A hydraulic cylinder on our demolition robot needs its bottom closed. It runs at 16.5 MPa, which puts 105 kN on the closure, and it is never opened at this end.

The tube is 90 mm inside and 105 mm outside, cut square. Its lower oil port begins 14 mm from the end, and the retracted piston stops at that same depth, so the closure may reach to there and no further. Outside, an eye with a flat foot of 40 x 62 mm is to be welded centrally to it, and takes the full force to the pin. Fifty a year, in rain and dust.

The eye needs a flat face and the tube needs centring, so this is a stepped disc, turned from a slice of S355 bar and welded in.

The spigot is 89.8 mm in diameter, to slip into the bore, and 14 mm long. It ends where the port begins and gives the piston its stop. A 1 mm chamfer leads it in. Outside the tube stands a flange 12 mm thick and 105 mm across, level with the tube, with a 3 mm chamfer on the eye's side.

Together that is 26 mm of solid steel. As a freely supported disc it sees about 61 MPa under 16.5 MPa. The ring seam to the tube also makes the seal, so no groove or O-ring is needed. At 4 mm depth it carries 105 kN at about 83 MPa. If flange and tube met square and level, the seam would have nothing to fill, and 4 mm couldn't be counted on. So the flange's edge toward the tube has a 5 mm bevel at 45°, to be welded full, which allows for 1 mm unfused at the root. Inside the bevel, a flat ring 2.5 mm wide still seats on the tube's end.

The part in build123d (millimetres):

```python
"""Cylinder cap 90. z = 0 is the face for the eye; the tube's end lies at z = 12, and the spigot goes on from there into the tube."""

import math
from collections import namedtuple
from build123d import *

LEAD = 1  # lead-in chamfer
Pivot = namedtuple("Pivot", "pin seat boss eye eye_w foot_w")
LIGHT = Pivot(pin=45, seat=55, boss=80, eye=84, eye_w=40, foot_w=62)
Ram = namedtuple("Ram", "bore tube rod tail stroke closed speed pivot")
RAM_4 = Ram(bore=90, tube=105, rod=50, tail=36, stroke=545, closed=800, speed=140, pivot=LIGHT)
CAP_T, CAP_SPIGOT = 12, 14
SEAM_BEVEL = 5  # at 45 degrees, on the flange's edge toward the tube; welded full


def polar(radius, angle, at=(0, 0)):
    return (at[0] + radius * math.cos(math.radians(angle)), at[1] + radius * math.sin(math.radians(angle)))


def heading(p, q):
    return math.degrees(math.atan2(q[1] - p[1], q[0] - p[0]))


def belt_sides(circles):
    """The outward direction of each straight side of a belt that runs anticlockwise; a negative radius is a hollow."""
    return [heading(a, b) - math.degrees(math.acos((a[2] - b[2]) / math.dist(a[:2], b[:2]))) for a, b in zip(circles, [*circles[1:], circles[0]])]


def belt(circles):
    sides = belt_sides(circles)
    with BuildSketch() as sketch:
        with BuildLine():
            for k, (here, there) in enumerate(zip(circles, [*circles[1:], circles[0]])):
                come, go, radius = sides[k - 1], sides[k], here[2]
                if radius:
                    turn = (go - come) % 360 if radius > 0 else -((come - go) % 360)
                    ThreePointArc(*(polar(radius, come + turn * part, here) for part in (0, 0.5, 1)))
                Line(polar(radius, go, here), polar(there[2], go, there))
        make_face()
    return sketch.sketch


def outline(corners):
    """A polygon; a corner with a third number is rounded to that radius."""
    if sum(a[0] * b[1] - a[1] * b[0] for a, b in zip(corners, [*corners[1:], corners[0]])) < 0:
        corners = corners[::-1]
    circles = []
    for before, corner, after in zip([corners[-1], *corners], corners, [*corners[1:], corners[0]]):
        come = heading(before, corner)
        turn = (heading(corner, after) - come + 180) % 360 - 180
        radius = math.copysign(corner[2], turn) if len(corner) > 2 else 0
        circles.append((*polar(radius / math.cos(math.radians(turn / 2)), come + turn / 2 + 90, corner), radius))
    return belt(circles)


def half_section(points):
    """The half section of a turned piece, from (diameter, z) points."""
    return Plane.XZ * outline([(d / 2, z) for d, z in points])


ram = RAM_4

spigot = ram.bore - 0.2
with BuildPart() as base:
    revolve(half_section([(0, 0), (ram.tube - 6, 0), (ram.tube, 3), (ram.tube, CAP_T - SEAM_BEVEL), (ram.tube - 2 * SEAM_BEVEL, CAP_T), (spigot, CAP_T), (spigot, CAP_T + CAP_SPIGOT - LEAD), (spigot - 2 * LEAD, CAP_T + CAP_SPIGOT), (0, CAP_T + CAP_SPIGOT)]))

result = base.part
```
